Near each end of its stroke, a pump's rod pushes this sleeve along to switch a small air signal. All positions are from the middle of its housing, in mm.
- Four O-rings, 16.5 × 3, stand in a 22 bore at ±3.75 and ±11.25. The sleeve slides through them and must seal in all four, except as below.
- The space between the inner two rings is the signal. At one end of travel it must open to the space on its right (supply), at the other to the space on its left (exhaust).
- Travel: 4 each way. End rooms, 17.4 in diameter, reach to ±22.5.
- The rod has a 10 diameter neck, 22 long, between 12 diameter shoulders. It is in two pieces, which part at one shoulder to let the sleeve on. The sleeve must leave it 14 of free motion.
- The sleeve has to stay put between pushes.
- Unlubricated air at 8.3 bar; 4,000 a year.

The rod's neck is 22 mm long and 14 mm must stay free, so the shoulders push on a web 8 mm long inside the sleeve. Its 10.3 mm bore clears the neck, and 12.4 mm bores on both sides let the shoulders in.

Outside, the sleeve is 17 mm in diameter, which squeezes the O-rings from 3 to 2.5 mm. Their friction holds it between pushes. A waist of 15 mm diameter leaves a 3.5 mm gap, so a ring standing over it no longer seals. With 30° flanks, an inner ring opens once the sleeve is about 1.3 mm past the middle. The waist's edge travels to 7.75 mm at most and never reaches the outer rings.

The waist lies over the web, so the wall there is still 2.35 mm.

At 36 mm long, the sleeve stops 0.5 mm short of the end rooms' walls. It is turned from acetal, which slides without oil and has no moulding flash to cut the rings.

CAD program (CadQuery, mm):

```python
"""Pilot sleeve."""

from math import radians, tan
import cadquery as cq

ROD_D = 12
ROD_NECK_D = 10
SLEEVE_D = 17
SLEEVE_L = 36
SLEEVE_WEB = 8
WAIST_D = 15
WAIST_L = 7.5

SLEEVE_BORE = ROD_NECK_D + 0.3
SLEEVE_MOUTH = ROD_D + 0.4
SLEEVE_SIDE = [
    (SLEEVE_D / 2 - 0.6, SLEEVE_L / 2),
    (SLEEVE_D / 2, SLEEVE_L / 2 - 0.8),
    (SLEEVE_D / 2, WAIST_L / 2),
    (WAIST_D / 2, WAIST_L / 2 - (SLEEVE_D - WAIST_D) / 2 / tan(radians(30))),
]

# Its waist opens one inner O-ring or the other, to the feed or to the vent. The rod's shoulders push the web in its bore,
# and so stop short of the end rooms' walls
half = [
    (SLEEVE_BORE / 2, SLEEVE_WEB / 2),
    (SLEEVE_MOUTH / 2, SLEEVE_WEB / 2),
    (SLEEVE_MOUTH / 2, SLEEVE_L / 2),
    *SLEEVE_SIDE,
]
result = (
    cq.Workplane("XZ")
    .polyline(half + [(r, -z) for r, z in half[::-1]])
    .close()
    .revolve(360, (0, 0, 0), (0, 1, 0))
)
```
